Once a flow sensor is inside the pipe, nobody can see which way it faces. This arm shows it from outside, and the fitter turns the probe by it. Allow for 20 N of finger force at its outer end.

It mounts on a clamp, 12 mm high, round the probe's vertical stem. Measure from the stem's axis, with x the way the arm points:
- The clamp has a notch with a side face at y = -10 mm and an end wall at x = 7.5 mm.
- Its M4 screw runs along y at x = 14 mm, at mid-height, and has a 7 mm head. Tightening it closes the clamp and must hold the arm too.
- A 6 mm hole runs 9.5 mm into the end wall, centred at y = -13.75 mm. Its axis passes through the screw's axis and rises 3° outwards.

The arm must show past the head's covers above, which reach 84 mm from the stem's axis, and stay within 120 mm. Outdoors, -20 to 45 °C. 3,000 a year.

The arm must point, act as a small handle and not fold about its one screw. It is turned from 304, which needs no paint outdoors; the eye's flats are milled and its hole drilled.

- **Eye:** a 12 mm ball cut to 7.5 mm thick, with a 4.3 mm hole. The screw's head presses it against the notch's side face, so the same screw closes the clamp and holds the arm.
- **Tail:** 5.9 mm in diameter, reaching 15 mm behind the screw. Its last 8.5 mm sits in the clamp's 6 mm hole and stops the arm swinging up or down.
- **Arm:** 8 mm in diameter and 88 mm long from the screw. It ends 102 mm from the stem's axis, 18 mm past the covers and inside the 120 mm limit. With 20 N at its end, the tail's tip bears 20 x 88 / 15 = 117 N, which bends the tail with less than 60 MPa.
- **Grip:** 23 ring grooves, 0.5 mm deep, mark the outer end as the place to hold.

The part in CadQuery (millimetres):

```python
"""Pointer. The origin is the eye's centre, on the screw's axis; z runs outwards along the arm and y along the screw."""

import cadquery as cq

EDGE = 0.5  # usual chamfer
EYE_D = 12
EYE_T = 7.5
EYE_HOLE = 4.3
POINTER_D = 8
POINTER_L = 88
EYE_FLAT = 7
KNURLS, KNURL_Z, KNURL_PITCH, KNURL_DEPTH, KNURL_ROOT = 23, 52, 1.5, 0.5, 0.2  # ring knurl on the round end, by which the probe is turned
TAIL_D, TAIL_L = 6, 15  # the pointer's tail sits in a hole of the clamp, so that it can't fold about its screw


def section(outside):
    """Half section between an outline of (diameter, z) points and the axis."""
    points = [(d / 2, z) for d, z in outside]
    return cq.Workplane("XZ").polyline([(0, points[0][1]), *points, (0, points[-1][1])]).close()


TAIL_FIT = TAIL_D - 0.1
TAIL_TIP = [(TAIL_FIT - 2 * EDGE, -TAIL_L), (TAIL_FIT, EDGE - TAIL_L)]
POINTER_TIP = [(POINTER_D - 2 * EDGE, POINTER_L), (POINTER_D, POINTER_L - EDGE)]
KNURL_VEE = [(POINTER_D, 0), *((POINTER_D - 2 * KNURL_DEPTH, KNURL_DEPTH + z) for z in (0, KNURL_ROOT)), (POINTER_D, 2 * KNURL_DEPTH + KNURL_ROOT)]
KNURL = [(d, KNURL_Z + k * KNURL_PITCH + z) for k in range(KNURLS) for d, z in KNURL_VEE]

shaft = section(TAIL_TIP + [(TAIL_FIT, 0), (POINTER_D, 0)] + KNURL + POINTER_TIP[::-1]).revolve(360, (0, 0, 0), (0, 1, 0))
eye_sides = (
    cq.Workplane("XY", origin=(0, 0, EYE_FLAT))
    .rarray(1, EYE_T + EYE_D, 1, 2)
    .rect(2 * EYE_D, EYE_D)
    .extrude(-2 * EYE_D)
)
eye_hole = cq.Workplane("XZ").circle(EYE_HOLE / 2).extrude(EYE_D, both=True)

pointer = cq.Workplane("XY").sphere(EYE_D / 2).union(shaft).cut(eye_sides).cut(eye_hole)

result = pointer
```
